Seven of these cover a panelboard's live bars, end to end at 75 mm pitch, and seat six breakers each: 28,000 a year, indoors at 40 °C. Datum: middle of the cover, level with the rails' tops; y along the bars, z outward, in mm.

- Rails: M4 threads at x = ±128, y = 0; locating bridges 3.5 x 10.5, 1.5 high, at y = ±11.
- Breakers: three a side, y = 0 and ±25, seated at z = 13. Each foot enters a 10 x 20 window at x = 101 to 111 and hooks under a catch at z = 13, with 5 N of weight.
- Outer bars: tops at z = 1, x = ±58 to ±98. Screw heads on them reach z = 9.95.
- Tray round the bars: its lips, x = ±98.7 to ±101, end at z = 10.2 under the cover.
- Middle: insulating fins, 2.4 thick, at y = ±12.5 and ±37.5, out to x = ±37, and live connectors 15 wide at y = 0 and ±25 pass through. Removable shields snap under the cover's edges at x = ±40, z = 10.5.

Live bars have to stay covered while breakers hook in, so the cover is a moulded roof with six seats and an open middle for the fins and connectors. Flame-retardant polycarbonate insulates and is tough enough for catches; 28,000 a year pays for a mould.

The seat level is 13 mm and the screw heads end at 9.95. A 2.5 mm roof fits between, 0.55 mm above the heads and 0.3 mm above the tray's lips, and its inner edges are the ledges for the shields. Outside x = 99.5 the roof steps up by 2.5 mm, so each catch is 2.5 mm thick and its underside lies at seat level, where the foot hooks.

The open middle would leave two loose halves. Two ties, 1.9 mm thick, join them at y = ±9.6, between the middle connector and the fins. They stand on the outer bars and so prop the roof.

Ears 3 mm thick take the screws, and their 4 x 11 mm windows drop over the rails' bridges. A length of 74.8 mm leaves 0.2 mm to the next cover.

The part in build123d (millimetres):

```python
"""Bus cover. Six like seats for breaker poles. Two low ties, which stand on the outer bars and pass beside the centre connector, join its halves. z = 0 is the top of the rails."""

import math
from build123d import *

DRAFT, RIB_DRAFT = 1, 0.5  # mouldings and die castings
WALL = 2.5
WALL_R = 1.2
RIB_R = 0.6
M4_CLEAR = 4.5
POLE = 25
MODULE = 3 * POLE
RAIL_OUT, RAIL_SCREW_X, RAIL_Z = 132.5, 128, 28
BRIDGE_L = 10.5
BRIDGE_W = 3.5
BRIDGE_DY = 11
BAR_W = 40
BAR_T = 10
BAR_PITCH = 78
BAR_Z = 19
BAR_TOP = BAR_Z + BAR_T
SEAT_Z, SEAT_X, SEAT_W, SEAT_R, SKIRT_X, COVER_EAR = 41, 117, 22.4, 0.8, 123.5, (39, 3)  # the breakers sit at SEAT_Z
FOOT_WINDOW_X, FOOT_WINDOW_L, COVER_RIB_T, RIB_H = (101, 111), 20, 1.5, 2.5
CATCH_X, CATCH_Y = 107.5, (1.5, 7)
FIN_X = 37
TIE_T, TIE_PITCH, TIE_Z, TIE_FOOT_X = 1.9, 19.2, 32.5, 74  # the bus cover's ties stay under the seats' level
SHIELD_T = 1.8
SHIELD_GAP = 1.2


def outline(*corners):
    """A polygon that faces +z. A corner is (x, y), or (x, y, radius) if it is rounded."""
    points = [corner[:2] for corner in corners]
    area = sum(a[0] * b[1] - b[0] * a[1] for a, b in zip(points, points[1:] + points[:1]))
    with BuildSketch() as sketch:
        Polygon(*(points if area > 0 else points[::-1]), align=None)
        for x, y, radius in (corner for corner in corners if len(corner) == 3):
            fillet(sketch.vertices().sort_by_distance((x, y))[0], radius)
    return sketch.sketch


def rounded(radius, *corners):
    """A polygon with one radius at all its corners."""
    return outline(*[(x, y, radius) for x, y in corners])


def symmetric(*half):
    """A polygon from its right half."""
    return outline(*half, *[(-x, *rest) for x, *rest in reversed(half)])


def along_y(section, y0, y1, mode=Mode.ADD):
    """Extrudes a section drawn in x and z."""
    extrude(Plane.XZ.offset(-y0) * section, y1 - y0, dir=(0, 1, 0), mode=mode)


def span(size, middle=0):
    return middle - size / 2, middle + size / 2


def patch(xs, ys, radius=0):
    """A rectangle between two x and two y."""
    with BuildSketch() as sketch:
        with Locations((sum(xs) / 2, sum(ys) / 2)):
            Rectangle(abs(xs[1] - xs[0]), abs(ys[1] - ys[0]))
        if radius:
            fillet(sketch.vertices(), radius)
    return sketch.sketch


def drafted(xs, ys, zs, draft=RIB_DRAFT, radius=0):
    """A block that has its full size at the first z and narrows toward the second; a radius rounds all edges but those at the first."""
    width, length, height = (abs(b - a) for a, b in (xs, ys, zs))
    lean = height * math.tan(math.radians(draft))
    with BuildPart() as block:
        with Locations(Location((sum(xs) / 2, sum(ys) / 2, sum(zs) / 2), (math.copysign(90, zs[1] - zs[0]), 0, 0))):
            Wedge(width, height, length, lean, lean, width - lean, length - lean)
        if radius:
            fillet([edge for edge in block.edges() if abs(edge.center().Z - zs[0]) > height / 4], radius)
    return block.part


def tapered(section, zs, draft=DRAFT, radius=0):
    """An outline that has its full size at the first z and narrows toward the second, where a radius rounds it."""
    with BuildPart() as block:
        extrude(Plane.XY.offset(zs[0]) * section, abs(zs[1] - zs[0]), taper=draft)
        if radius:
            fillet(block.edges().group_by(Axis.Z)[-1], radius)
        if zs[1] < zs[0]:
            mirror(about=Plane.XY.offset(zs[0]), mode=Mode.REPLACE)
    return block.part


def pair(xs):
    """A range of x and its mirror image."""
    return [xs, (-xs[1], -xs[0])]


LINK_HEEL = BAR_PITCH + BAR_W / 2 - 1
COVER_L, COVER_INNER, KERB_X = MODULE - 0.2, FIN_X + SHIELD_GAP + SHIELD_T, FOOT_WINDOW_X[0] - COVER_RIB_T
COVER_ROOF, COVER_SEAT, COVER_TOP = (SEAT_Z - RAIL_Z + dz for dz in (-WALL, 0, RIB_H))


def cover_hollow(length=MODULE):
    """The room under the bus cover: it steps up outside the tray's lips, where the breakers' feet hook in."""
    step, high = KERB_X + WALL, COVER_TOP - WALL
    with BuildPart() as hollow:
        along_y(symmetric((SKIRT_X - WALL - 0.2, 0), (SEAT_X - WALL + 0.8, high, WALL_R), (step + 0.2, high, WALL_R), (step, COVER_ROOF)), *span(length))
    return hollow.part


def foot_window():
    """A breaker's foot drops into it and hooks under the catch."""
    (x0, x1), (y0, y1), (low, high) = FOOT_WINDOW_X, span(FOOT_WINDOW_L), CATCH_Y
    return rounded(WALL_R, (x0, y0), (x1, y0), (x1, low), (CATCH_X, low), (CATCH_X, high), (x1, high), (x1, y1), (x0, y1))


(ear_l, ear_t), tie, top = COVER_EAR, span(TIE_T, TIE_PITCH / 2), BAR_TOP - RAIL_Z
with BuildPart() as ties:
    add([drafted(span(2 * LINK_HEEL), ys, (COVER_ROOF, top)) for ys in pair(tie)])
    along_y(symmetric((TIE_FOOT_X, top), (TIE_FOOT_X - TIE_Z + BAR_TOP, TIE_Z - RAIL_Z, WALL_R)), *span(MODULE), Mode.SUBTRACT)
    split(bisect_by=Plane.YZ)
with BuildPart() as cover:  # the right half
    along_y(outline((0, 0), (SKIRT_X, 0), (SEAT_X, COVER_TOP, WALL_R), (0, COVER_TOP)), *span(COVER_L))
    add(drafted(span(2 * RAIL_OUT), span(COVER_L), (0, COVER_TOP)), mode=Mode.INTERSECT)
    add(drafted((SEAT_X, RAIL_OUT), span(ear_l), (0, ear_t), DRAFT, RIB_R))
    fillet(cover.edges(Select.NEW).filter_by_position(Axis.Z, 0.1, COVER_TOP), SEAT_R)
    add(cover_hollow(), mode=Mode.SUBTRACT)
    with GridLocations(0, POLE, 1, 3):
        add(drafted(span(2 * KERB_X), span(SEAT_W), (COVER_TOP, COVER_SEAT), RIB_DRAFT, SEAT_R), mode=Mode.SUBTRACT)
    for ys in (span(2 * tie[0]), *pair((tie[1], MODULE))):  # room for the fins and connectors
        extrude(Plane.XY.offset(COVER_ROOF) * patch(span(2 * COVER_INNER), ys, SEAT_R), COVER_TOP - COVER_ROOF, taper=-DRAFT, mode=Mode.SUBTRACT)
    add(ties.part)
    with GridLocations(0, POLE, 1, 3):
        add(tapered(foot_window(), (COVER_TOP, COVER_ROOF), 2 * DRAFT), mode=Mode.SUBTRACT)
    with BuildSketch():
        with Locations((RAIL_SCREW_X, 0)):
            Circle(M4_CLEAR / 2)
            with GridLocations(0, 2 * BRIDGE_DY, 1, 2):
                RectangleRounded(BRIDGE_W + 0.5, BRIDGE_L + 0.5, SEAT_R)
    extrude(amount=ear_t, mode=Mode.SUBTRACT)
    mirror(about=Plane.YZ)

result = cover.part
```
